On each side of a film coater a vertical piece links a lower carriage bar to a crossbar above the glass. The crossbar must lie parallel to the lower bar.

- Datum: middle of the lower bar's seat; y rearward, z up.
- The lower bar is 35 wide in y. M4 screws come up through it at y ±11 and enter by 8.
- The crossbar's seat is at z 46. Its M4 screws come down at y −1.5 and y 11.5, and enter by 6.
- Each upright takes up to 43 N along y, at z 56.
- The bed's side is 24 inboard of the datum; the machine's outer edge is 6 outboard.
- It is splashed with paint and wiped with solvent. 400 a year.

It stands in the open beside wet paint, so it is 304 stainless, passivated rather than painted.

The section is 35 × 8. The 35 matches the lower bar, and 8 leaves 2 mm of steel on each side of an M4 thread. It also keeps the outer face 2 inside the machine's edge. Pieces are sawn from bar and both ends are milled, because the two lengths of 46 decide whether the crossbar lies parallel.

The push gives 43 N × 56 mm, or 2.4 N m, at the foot. The upright would tip about its edge, 28.5 from the far screw, which then carries about 85 N. That is little for an M4. The threads are 9.5 deep in both ends, so no screw bottoms.

The part in build123d (millimetres):

```python
"""Upright."""

import math
from build123d import *

SIDES = (-1, 1)  # front, rear
LOW = (Align.CENTER, Align.CENTER, Align.MIN)
M4 = 4
PITCH = {3: 0.5, 4: 0.7, 5: 0.8, 6: 1, 8: 1.25, 12: 1}
DRILL_POINT = 140
YOKE_Y = 149
YOKE_W = 35
UPRIGHT_T = 8
UPRIGHT_H = 46
UPRIGHT_FOOT_PITCH, UPRIGHT_THREAD, UPRIGHT_DRILL = 22, 9.5, 11.5
CROSSBAR_W = 25
CROSSBAR_PITCH = 13
YOKE_MID, CARRIAGE_REAR = YOKE_Y + YOKE_W / 2, YOKE_Y + YOKE_W
CROSSBAR_Y = CARRIAGE_REAR - CROSSBAR_W / 2
UPRIGHT_HOLES = {"top": [CROSSBAR_Y - YOKE_MID + j * CROSSBAR_PITCH / 2 for j in SIDES], "foot": [j * UPRIGHT_FOOT_PITCH / 2 for j in SIDES]}


def tapped(d, thread, drill):
    """The room of a blind tapped hole that runs down from z = 0."""
    core = (d - PITCH[d]) / 2
    with BuildPart() as room:
        with BuildSketch(Plane.XZ):
            Polygon((0, 0), (0, -drill - core / math.tan(math.radians(DRILL_POINT / 2))), (core, -drill), (core, -thread), (d / 2, -thread), (d / 2, 0), align=None)
        revolve(axis=Axis.Z)
    return room.part


UP = (0, 0, 0)
DOWN = (180, 0, 0)

with BuildPart() as upright:
    Box(UPRIGHT_T, YOKE_W, UPRIGHT_H, align=LOW)
    with Locations(*[Location((0, y, UPRIGHT_H), UP) for y in UPRIGHT_HOLES["top"]], *[Location((0, y, 0), DOWN) for y in UPRIGHT_HOLES["foot"]]):
        add(tapped(M4, UPRIGHT_THREAD, UPRIGHT_DRILL), mode=Mode.SUBTRACT)

result = upright.part
```
